This beam runs front to back along the top of a cabinet, one on each side, and carries half of a chain lift.

Take mid-length and the underside as datum. It rests on two posts, whose tops have M8 threads on the beam's centreline at 365 and 395 mm either side of the middle. Cross beams, 30 wide and 90 high, butt against its inner face at 395 either side, with M8 threads in their ends at 15 and 75 above the underside. Two uprights hang on the inner face at 100 either side, held by M6 at 15 and 45 above the underside. The cabinet is 820 deep, including a 3 mm cap on each end of the beam.

If the lift jams, the uprights pull down with 1,500 N in all. Dry indoor air. Quantity: 200 a year.

Seen from the beam's end, all the neighbours' screws sit on a 30 mm grid, so a 30 x 90 slot extrusion in 6063-T6 takes every one of them without brackets. It is sawn to 814 mm, which leaves room for both caps.

Set on edge, it has ample strength. With the whole load in the middle of the 730 mm between inner post screws, the moment is 1,500 x 730 / 4 = 274 N m. Counting only the slot lips along the top and bottom edges, 21.8 x 2.1 mm each and 44 mm from the middle, the section modulus is 3,900 mm³. That gives 70 MPa at most, against a yield of about 170.

The M8 heads sit hidden in the slots, so 7 mm key holes lead to them. Four run down through the full 90 mm for the post screws, and four run across for the cross beams. Both ends are drilled alike, so left and right are one part.

The part in build123d (millimetres):

```python
"""Crown rail. z runs along it from one end and y points up from the middle of its height: the brief's datum is at z = 407, y = -45."""

import math
from functools import cache
from build123d import *

RIGHT, BACK, UP = Vector(1, 0, 0), Vector(0, 1, 0), Vector(0, 0, 1)
BOTH = (-1, 1)
ON_BASE = (Align.CENTER, Align.CENTER, Align.MIN)
CORE = {2.5: 2.05, 3: 2.5, 4: 3.3, 5: 4.2, 6: 5, 8: 6.8, 10: 8.5, 12: 10.2}  # tap drills
CELL = 30
SLOT_W, LIP, CAVITY_W, SLOT_DEEP = 8.2, 2.1, 16.5, 9
WEB = 2  # webs and skins inside the section
CORNER_R, CORNER_VOID = 2, 4.2
HUB_D = 17  # only for sections two cells wide, so not used here
KEY_HOLE = 7  # lets the key reach a blind joint's screw
WIDTH = 820
HALF = WIDTH / 2
CROWN = 3 * CELL
WALL = HALF - CELL / 2  # from mid-length to the cross beams and the outer post screws
CAP_T = 3


def at(origin, z=UP, x=None):
    """A place by its origin and the directions of its z and x."""
    return Location(Plane(origin, x_dir=x, z_dir=z))


def square(side, other=None):
    return [(s * side / 2, t * (other or side) / 2) for s in BOTH for t in BOTH]


def peg(d, starts, way, length, mode=Mode.ADD):
    with Locations(*[at(start, way) for start in starts]):
        Cylinder(d / 2, length, align=ON_BASE, mode=mode)


def bore(d, starts, way, depth):
    peg(d, starts, way, depth, Mode.SUBTRACT)


def circles(d, centres):
    with Locations(*centres):
        Circle(d / 2, mode=Mode.SUBTRACT)


def cells(count):
    return [(k - (count - 1) / 2) * CELL for k in range(count)]


@cache
def profile_section(nx, ny):
    """Slot profile of nx by ny cells, with an M8 core in each."""
    floor, core = CELL / 2 - SLOT_DEEP, CELL / 2 - SLOT_DEEP - WEB / math.sqrt(2)
    slope = CAVITY_W / 2 - core
    half_slot = [(SLOT_W / 2, 1), (SLOT_W / 2, -LIP), (CAVITY_W / 2, -LIP), (CAVITY_W / 2, slope - SLOT_DEEP), (core, -SLOT_DEEP)]
    neck = CELL / 2 - CAVITY_W / 2 - WEB
    half_void = [(neck, CELL / 2 - WEB), (neck, core + SLOT_DEEP - neck), (SLOT_DEEP, core), (SLOT_DEEP, -core)]
    if nx == 1:
        half_void += [(u, -v) for u, v in half_void[1::-1]]
    else:
        half_void += [(HUB_D / 2 * math.sin(math.radians(a)), HUB_D / 2 * math.cos(math.radians(a)) - CELL / 2) for a in (38, 13)]
    with BuildSketch() as section:
        RectangleRounded(nx * CELL, ny * CELL, CORNER_R)
        for turn, along, deep in ((0, nx, ny), (90, ny, nx), (180, nx, ny), (270, ny, nx)):
            with Locations(*[Rot(0, 0, turn) * Pos(u, deep * CELL / 2) for u in cells(along)]):
                Polygon(*half_slot[::-1], *[(-u, v) for u, v in half_slot], align=None, mode=Mode.SUBTRACT)
        voids = [Pos(0, v) * Rot(0, 0, 90) for v in cells(ny - 1)] if nx == 1 else [Rot(0, 0, 90 * k) * Pos(0, CELL / 2) for k in range(4)]
        if voids:
            with Locations(*voids):
                Polygon(*half_void[::-1], *[(-u, v) for u, v in half_void], align=None, mode=Mode.SUBTRACT)
        circles(CORE[8], [(x, y) for x in cells(nx) for y in cells(ny)])
        circles(CORNER_VOID, square(nx * CELL - 2 * floor + 5, ny * CELL - 2 * floor + 5))
        if nx == 2:
            circles(CORE[12], [(0, 0)])
    return section.sketch


CROWN_L = WIDTH - 2 * CAP_T
CROWN_SIDE_HOLES = [(y, CROWN_L / 2 + s * WALL) for s in BOTH for y in (-CELL, CELL)]
CROWN_TOP_HOLES = [CROWN_L / 2 + s * y for s in BOTH for y in (WALL, WALL - CELL)]

with BuildPart() as rail:
    extrude(profile_section(1, 3), amount=CROWN_L)
    bore(KEY_HOLE, [(-CELL / 2, y, z) for y, z in CROWN_SIDE_HOLES], RIGHT, CELL)
    bore(KEY_HOLE, [(0, -CROWN / 2, z) for z in CROWN_TOP_HOLES], BACK, CROWN)

result = rail.part
```
